Two small grippers hang side by side from this bracket, in front of a robot tool's plate. Measured from the middle of the plate joint, the plate brings M5 screws at 0 and ±40 mm and 4 mm dowels at ±20 mm, all 5.5 mm above the grippers' top faces. The 40 mm wide grippers point 20° outward, on lines 32.3 mm either side of the centre; each takes two M3 screws with 5 mm sleeves, 16 mm either side of its line and 74 mm along it. Also 5.5 mm above each gripper, a 6 mm sprung pin slides along the line, its spring seated at 39 mm. An M8 × 1 switch looks at it from the outer side at 67 mm, its face 4.2 mm from the pin's axis, and an M5 × 16 screw, also from the outer side, retains it at 84 mm, its tip 1.8 mm from the pin's axis, beside a 3 mm neck. Jaws move from 97.5 mm onward. Each arm carries 16 N at 120 mm and a 6 N gripper; two brackets are needed a year.

The holes, not the load, size this bracket. One arm sees about 16 N × 120 mm + 6 N × 63 mm = 2.3 N·m, which is 3 MPa on a solid 40 × 11 mm section.

The 11 mm thickness puts pin, switch and plate screws on the mid-plane and leaves 1.5 mm above and below the M8 thread. The tightest walls are 1 mm, above and below the retaining screw's head.

It is milled in one piece from aluminium 6061-T6, so both gripper angles come from one part. The arms are as wide as the grippers and end at 96.5 mm, 1 mm behind the jaws. The fork's inner edge lies 31 mm from the plate, with 5.5 mm corner radii for a stock cutter.

Each pin runs in a 6.2 mm bore, drilled from the arm's end; the drill's cone seats the spring. The retaining screw's head sits in a 2.2 mm deep counterbore, which sets how far its tip reaches toward the pin.

CAD program (CadQuery, mm):

```python
"""Forked bracket. The middle of the plate joint is at (0, 0, 271.5); x runs along the joint, y into the plate, and z up from the grippers."""

import cadquery as cq
from math import cos, radians, sin, tan

X, Y, Z = cq.Vector(1, 0, 0), cq.Vector(0, 1, 0), cq.Vector(0, 0, 1)
THREAD = {2: (0.4, 1.6), 2.5: (0.45, 2.05), 3: (0.5, 2.5), 4: (0.7, 3.3), 5: (0.8, 4.2), 6: (1, 5), 8: (1.25, 6.8)}
FINE_M8 = (1, 7)
CLEAR = {2: 2.4, 2.5: 2.9, 3: 3.4, 4: 4.5, 5: 5.5, 6: 6.6, 8: 9}
LEAD = 0.3  # lead-in chamfer of seats
SEAT_FLOOR = 0.2  # room under a centring sleeve
PLATE_TOP = 277


class S:  # small gripper
    w, t = 40, 26
    mount, mount_x, mount_z, sleeve = 3, 16, 44, (5, 4)


SMALL_ANGLE, SMALL_BASE, SMALL_OFFSET = 20, 30, 32.3  # degrees outward; gripper's base along its line, from the point nearest the joint's middle; the line's distance from that middle
WORK_AXIS = 18.5
BRACKET_T, BRACKET_TIP, BRACKET_CROTCH = 11, 96.5, 31
BRACKET_SCREWS, BRACKET_DOWELS, BRACKET_DOWEL = (-40, 0, 40), (-20, 20), 4
CROSS_HOLE, CROSS_HOLE_AT = 4.2, 84
PROBE_AT = 67
PROBE_THREAD = 17
KEEPER_SEAT = (9, 2.2)
FEELER_BORE = 6.2
FEELER_REAR = 27
FEELER_SPRING, FEELER_SPRING_L = dict(wire=0.4, outer=5.4, active_coils=12, free_length=24), 18  # 1 to 2.4 N
FEELER_SEAT = FEELER_REAR - FEELER_SPRING_L  # where the spring meets the drill's cone
FEELER_DEPTH = BRACKET_TIP - SMALL_BASE - FEELER_SEAT - (FEELER_BORE - FEELER_SPRING["outer"]) / 2 / tan(radians(59))


def on(point, out):
    """A place on a face, with z pointing out of it."""
    return cq.Location(cq.Plane(cq.Vector(*point), cq.Vector(out.y, out.z, out.x), out))


SIDES = (-1, 1)
SMALL_Z = PLATE_TOP - BRACKET_T - S.t / 2
ARMS = [
    cq.Location((0, 0, SMALL_Z), (0, 0, 1), s * SMALL_ANGLE)
    * cq.Location((0, 0, 0), (1, 0, 0), 90)
    * cq.Location((s * SMALL_OFFSET, 0, SMALL_BASE))
    for s in SIDES
]  # y up
BRACKET_Z = PLATE_TOP - BRACKET_T / 2
KEEPERS = [arm * on((s * S.w / 2, WORK_AXIS, CROSS_HOLE_AT - SMALL_BASE), X * s) for s, arm in zip(SIDES, ARMS)]


def hole_shape(steps, lead, point):
    outline, top = [(0, 0)], 0
    for k, (d, depth) in enumerate(steps):
        outline += [(d / 2 + lead, 0), (d / 2, -lead)] if lead and not k else [(d / 2, -top)]
        outline.append((d / 2, -depth))
        top = depth
    outline.append((0, -top - point * steps[-1][0] / 2 / tan(radians(59))))
    return cq.Workplane("XZ").polyline(outline).close().revolve(360, (0, 0, 0), (0, 1, 0)).val()


def holes(body, places, *steps, lead=0, point=False):
    """Stepped holes (diameter, depth) in the body; point leaves the drill's cone."""
    shape = hole_shape(steps, lead, point)
    for place in places:
        body = body.cut(cq.Workplane(obj=shape.moved(place)))
    return body


def thread(d, depth):
    """The steps of a blind tapped hole."""
    pitch, core = THREAD[d]
    return (d, depth), (core, round(depth + 2.5 * pitch, 1))


def tapped(body, places, d, depth):
    return holes(body, places, *thread(d, depth), point=True)


def seat(sleeve):
    return sleeve[0], sleeve[1] / 2 + SEAT_FLOOR


def plan(across, along):
    a = radians(SMALL_ANGLE)
    return along * sin(a) + across * cos(a), across * sin(a) - along * cos(a)


inner, outer, slant = SMALL_OFFSET - S.w / 2, SMALL_OFFSET + S.w / 2, tan(radians(SMALL_ANGLE))
right = [plan(inner, BRACKET_CROTCH / cos(radians(SMALL_ANGLE)) + inner * slant), plan(inner, BRACKET_TIP), plan(outer, BRACKET_TIP), plan(outer, outer * slant)]
bracket = (
    cq.Workplane("XY", origin=(0, 0, PLATE_TOP))
    .polyline(right + [(-x, y) for x, y in reversed(right)])
    .close()
    .extrude(-BRACKET_T)
    .edges("|Z")
    .filter(lambda e: abs(e.Center().y + BRACKET_CROTCH) < 0.01)
    .fillet(5.5)
)
bracket = tapped(bracket, [on((x, 0, BRACKET_Z), Y) for x in BRACKET_SCREWS], 5, 14.5)
bracket = holes(bracket, [on((x, 0, BRACKET_Z), Y) for x in BRACKET_DOWELS], (BRACKET_DOWEL, 10), lead=LEAD, point=True)
bracket = holes(bracket, KEEPERS, KEEPER_SEAT, (5, S.w / 2 - 0.5))
for s, arm in zip(SIDES, ARMS):
    bracket = holes(bracket, [arm * on((x * S.mount_x, S.t / 2, S.mount_z), Y * -1) for x in SIDES], seat(S.sleeve), (CLEAR[S.mount], BRACKET_T), lead=LEAD)
    bracket = holes(bracket, [arm * on((s * S.w / 2, WORK_AXIS, along - SMALL_BASE), X * s) for along in (PROBE_AT, CROSS_HOLE_AT)], (CROSS_HOLE, S.w))
    bracket = holes(bracket, [arm * on((0, WORK_AXIS, BRACKET_TIP - SMALL_BASE), Z)], (FEELER_BORE, FEELER_DEPTH), lead=0.5, point=True)
    bracket = holes(bracket, [arm * on((s * S.w / 2, WORK_AXIS, PROBE_AT - SMALL_BASE), X * s)], (8, PROBE_THREAD), (FINE_M8[1], PROBE_THREAD + 2.5), point=True)

result = bracket
```
